- Closes the top of a crawler's track frame and ties its two side plates together.
- Datum: the idler's axle, midway between the plates; y rearward, z up.
- The plates' inner faces are 160 apart. One plate is 10 thick, the other 15. Both top edges lie at z 72 as far as y 1,190. There the thinner plate ends, and the thicker one runs on and rises toward the travel drive.
- The idler, 344 across, runs between the plates and recoils up to 72 rearward.
- The track's guide horns pass above at z 148.
- Load: up to 8.3 kN upward on the thinner plate, when one track carries the whole robot. The thicker plate is held by the chassis.
- Stones and slurry fall on it.
- Needed: 60 a year, welded in place.

The lid works as a short, wide cantilever from the thicker plate. 8.3 kN at about 165 mm is 1.4 kNm. Over 950 mm of length, 8 mm of S355 has a section modulus of 950 × 8² / 6 = 10,130 mm³, so the stress is about 135 MPa.

It is 170 mm wide, which lets it rest 5 mm on each side plate. The steps left outside it, 5 mm on one plate and 10 mm on the other, take fillet welds.

The front edge is set by the idler. At the lid's height the fully recoiled wheel reaches y 228, so the lid starts at y 240. It ends at y 1,190, flush with the thinner plate and where the thicker one begins to rise. A plain laser-cut rectangle with 3 mm corners is enough, painted after welding.

The model, in build123d:

```python
"""Track lid. Its origin is the middle of its underside, which lies at y 715 and z 72 from the idler's axle."""

from build123d import *

GIRDER_IN = 160
GIRDER_T = 10
GIRDER_END = 1190
GIRDER_LID_Y = 240
GIRDER_LID_T = 8


def outline(points, plane=Plane.XY, radius=0):
    with BuildSketch(plane) as sketch:
        Polygon(*points, align=None)
        if radius:
            fillet(sketch.vertices(), radius)
    return sketch.sketch


def flat(length, width, thickness, radius=0):
    """A rectangular plate on z = 0."""
    extrude(outline([(length / 2, width / 2), (-length / 2, width / 2), (-length / 2, -width / 2), (length / 2, -width / 2)], radius=radius), amount=thickness)


with BuildPart() as part:
    flat(GIRDER_IN + GIRDER_T, GIRDER_END - GIRDER_LID_Y, GIRDER_LID_T, 3)

result = part.part
```
